The front idler of each robot track sits on an axle that is held at the hull. Its outer end needs holding too, and this part does that: 600 a year.

Datum: the axle's centre, x rearward, z up, mm. The axle ends in a flat face, 12 mm across, with an M5 screw through it. Two 10 mm round spacers end in the same plane, with M5 screws at (45.6,5) and (62.6,-18). Axle and spacers slide fore and aft together when the track is set, and your part goes with them.

The track wraps round the axle with its inner face at a radius of 16, and its top run stays 16 or more above the centre. Keep inside it. In reverse the axle pushes rearward on your part with 165 N. Gravel dust, no rain.

All three contacts lie in one plane, so a flat plate is enough: 2 mm S235, laser-cut and powder coated, with no bend.

The outline is a wedge. Its nose has a 12 mm radius round the axle, 4 mm inside the track, and it widens rearward to take in both spacers. Since everything slides together, the three holes are plain 5.5 mm clearance holes, and the adjustment stays out of this part.

A tapered window lightens the middle and leaves two limbs. The weakest place is the upper limb at its screw hole, with about 5.2 mm of metal left beside the hole. If that limb took the whole 165 N, the stress would be 165 / (5.2 x 2) = 16 MPa. The window's tip stops about 16 mm from the axle, so the clamped face there stays whole.

The part in build123d (millimetres):

```python
"""Front bracket, lying flat: x is rearward, y is the brief's z, and the thickness runs along z. The axle's centre is at IDLER, not at the origin."""

import math
from build123d import *

PLATE = 2
CLEAR = {3: 3.4, 4: 4.5, 5: 5.5}  # ISO 273 medium
IDLER = (-227.6, 80.5)
FRONT_POSTS = [(-182, 85.5), (-165, 62.5)]
BRACKET_TIP, BRACKET_CORNER = 12, 3
FRONT_BRACKET = [(-159, 90), (-159, 57)]
FRONT_WINDOW = [(-173.5, 80), (-173.5, 69), (-228, 81)]


def polar(centre, radius, degrees):
    return centre[0] + radius * math.cos(math.radians(degrees)), centre[1] + radius * math.sin(math.radians(degrees))


def bearing_to(a, b):
    """The direction from a to b, in degrees."""
    return math.degrees(math.atan2(b[1] - a[1], b[0] - a[0]))


def outline(corners, plane=Plane.XY):
    """A polygon; a third number rounds that corner."""
    with BuildSketch(plane) as sketch:
        area = sum(a[0] * b[1] - a[1] * b[0] for a, b in zip(corners, [*corners[1:], corners[0]]))
        Polygon(*[c[:2] for c in corners[::1 if area > 0 else -1]], align=None)
        for x, y, radius in (c for c in corners if len(c) == 3):
            fillet(sketch.vertices().sort_by_distance((x, y, 0))[0], radius)
    return sketch.sketch


def tangent(point, centre, radius, hand):
    """The direction from a point that just passes a circle, leaving it on the left (hand 1) or right (-1)."""
    return bearing_to(point, centre) - hand * math.degrees(math.asin(min(radius / math.dist(point, centre), 1)))


def touch(point, centre, radius, hand):
    return polar(centre, radius, tangent(point, centre, radius, hand) - hand * 90)


axle = IDLER
axle_hole = CLEAR[5]
corners = FRONT_BRACKET
window = FRONT_WINDOW
window_tip = 1.8
posts = FRONT_POSTS

top, bottom = corners
hand = 1 if axle[0] < top[0] else -1
with BuildPart() as bracket:
    extrude(outline([touch(top, axle, BRACKET_TIP, hand), (*top, BRACKET_CORNER), (*bottom, BRACKET_CORNER), touch(bottom, axle, BRACKET_TIP, -hand)]), PLATE)
    with BuildSketch():
        with Locations(axle):
            Circle(BRACKET_TIP)
    extrude(amount=PLATE)
    extrude(outline([(*window[0], 2), (*window[1], 2), (*window[2], window_tip)]), PLATE, mode=Mode.SUBTRACT)
    with Locations(axle):
        Hole(axle_hole / 2)
    with Locations(*posts):
        Hole(CLEAR[5] / 2)

result = bracket.part
```
